In a robot's wrist a pair of ball bearings, 30 mm outside, stands 2 mm out of the arm's top face, and their outer rings must be clamped down from above against 2.5 N m of tilting load. Four M3 screws come up through the arm on a 40 mm circle. The inner rings turn with a shaft whose neck is 19.5 mm thick, and the hand that it carries turns 5 mm above the arm's face, coming lower only outside a 51 mm circle. Clean-room air should find no wide gap into the bearings; 400 a year.

The collar has to press on the outer ring only, and close the joint without rubbing. I turn it from 303, 50 mm across, with the bearing seat first. The seat is 30 mm in diameter and fits over 1.6 of the 2 mm of ring that stands out, which also centres the collar.

Its underside stays 0.4 mm off the arm, so the screws load the ring and not the arm's face. Over the inner ring there is 1 mm of free height. Above that a lip closes in to 20.2 mm, which leaves a running gap of 0.35 mm round the shaft's neck.

The top stands 4.5 mm above the arm, 0.5 mm under the turning hand. That leaves 4.1 mm for the M3 threads, which run right through; steel suits such short threads.

CAD program (build123d, mm):

```python
"""Wrist collar."""

import math
from build123d import *

DOWN = (0, 0, -1)
CUT = Mode.SUBTRACT


def polar(r, angle, centre=(0, 0)):
    return (centre[0] + r * math.cos(math.radians(angle)), centre[1] + r * math.sin(math.radians(angle)))


def circle_of(count, diameter, first=0, centre=(0, 0)):
    return [polar(diameter / 2, first + 360 * k / count, centre) for k in range(count)]


NIP = 0.4                     # the collar stands so far off the arm, so that its screws clamp the bearings' outer rings
EDGE = 0.4
B71903 = (17, 30, 7)
JOINT_SEAT = 12
JOINT_LIP = 26
JOINT_NECK = 19.5
JOINT_PROUD = 2 * B71903[2] - JOINT_SEAT     # the upper bearing stands out, and centres the collar
COLLAR_D = 50
COLLAR_SCREWS = circle_of(4, 40, 45)
WRIST_COLLAR_H = 4.5


def seat(point, way):
    """Where a drill or a screw enters, and the way it goes in."""
    return Location(Plane(point, z_dir=-Vector(way)))


def seats(points, z, way=DOWN):
    return [seat((x, y, z), way) for x, y in points]


def bore(places, *steps):
    """A stepped hole: (diameter, depth) from the mouth inward."""
    outline = [(0, 0, 0), *((d / 2, 0, -depth) for d, depth in steps)]
    if steps[-1][0]:
        outline.append((0, 0, -steps[-1][1]))
    cutter = Solid.revolve(Face(Wire.make_polygon(outline)), 360, Axis.Z)
    with Locations(*places):
        add(cutter, mode=CUT)


def drilled(places, d, depth):
    bore(places, (d, 0), (d, depth))


def turned(*profile, edge=EDGE):
    """Revolves a section of (diameter, height) about z, with its outer corners chamfered."""
    points = [Vector(d / 2, z) for d, z in profile]
    around = list(zip(points[-1:] + points[:-1], points, points[1:] + points[:1]))
    sense = sum(b.cross(c).Z for _, b, c in around)
    outline = []
    for a, b, c in around:
        outer = edge and b.X > 0 and (b - a).cross(c - b).Z * sense > 0 and min((a - b).length, (c - b).length) > 2.6 * edge
        outline += [b + (a - b).normalized() * edge, b + (c - b).normalized() * edge] if outer else [b]
    with BuildSketch(Plane.XZ) as section:
        Polygon(*outline, align=None)
    revolve(section.sketch, Axis.Z)


def collar_bore(top):
    """A collar's section from its top down: the lip that closes round the shaft's neck, the room over the inner ring, and the seat for the outer one."""
    lip = JOINT_NECK + 0.7
    return [(lip, top), (lip, JOINT_PROUD + 1), (JOINT_LIP, JOINT_PROUD + 1), (JOINT_LIP, JOINT_PROUD), (B71903[1], JOINT_PROUD), (B71903[1], NIP)]


with BuildPart() as collar:
    turned((COLLAR_D, NIP), (COLLAR_D, WRIST_COLLAR_H), *collar_bore(WRIST_COLLAR_H))
    drilled(seats(COLLAR_SCREWS, WRIST_COLLAR_H), 3, WRIST_COLLAR_H)

result = collar.part
```
